- Brings status light to the front of a drive carrier's lever.
- Datum: the centre of the round display, on the lever's flat back.
- Windows through the lever, 2.2 mm deep: a 3.4 mm round hole at the centre, and one quarter of a ring, 6 mm inside and 8.4 mm outside diameter.
- On the lever's back, a rib starts 6 mm above the centre, and the lever's catch stands 5.2 mm below it; the side edges are 6.6 mm away.
- Light comes from a pipe about 12 mm behind the lever's back.
- The lens moves with the lever and carries no load. It must not fall out or stand proud.
- Green light, indoor air up to 50 °C, flame-retardant.
- Ten per server: 2 million a year.

Both windows are filled by one piece, so there is only one small part to place and glue. It is moulded in green, transparent, flame-retardant polycarbonate.

A disc 9.4 mm across and 1.2 thick lies on the lever's back. It joins the dot and the quarter ring, catches light for both, and gives a glue face around them. With a radius of 4.7 mm it stays 1.3 mm clear of the rib and 0.5 mm clear of the catch.

The dot and the quarter ring stand 2.2 mm off the disc, the full depth of the windows, so they finish level with the windows' front edge. They are 0.1 mm smaller across than the openings. That is enough for them to enter without force, and the disc covers the gap from behind. The ring segment also sets the angle, so the lens cannot be glued in turned.

CAD program (OpenSCAD, mm):

```openscad
// Carrier lens. The lever's flat back is at y = 0.5, its front toward -y; z is up.

$fn = 96;

NOSE = -2;
LEVER_BACK = NOSE + 2.5;
RING_D = 9;
GLUE = 0.1;
eps = 0.01;

// A dot and a quarter of a ring, which fill the lever's windows
module lens_windows(grow = 0) {
    circle(d = 3.4 + grow);
    intersection() {
        difference() {
            circle(d = RING_D - 0.6 + grow);
            circle(d = RING_D - 3 - grow);
        }
        translate([-grow / 2, -grow / 2])
            square(RING_D);
    }
}

module lens() {
    translate([0, LEVER_BACK, 0])
        rotate([90, 0, 0]) {
            translate([0, 0, -1.2])
                cylinder(d = RING_D + 0.4, h = 1.2);
            // The windows' fill is rooted in the disc by eps
            translate([0, 0, -eps])
                linear_extrude(LEVER_BACK - (NOSE + 0.3) + eps)
                    lens_windows(-GLUE);
        }
}

lens();
```
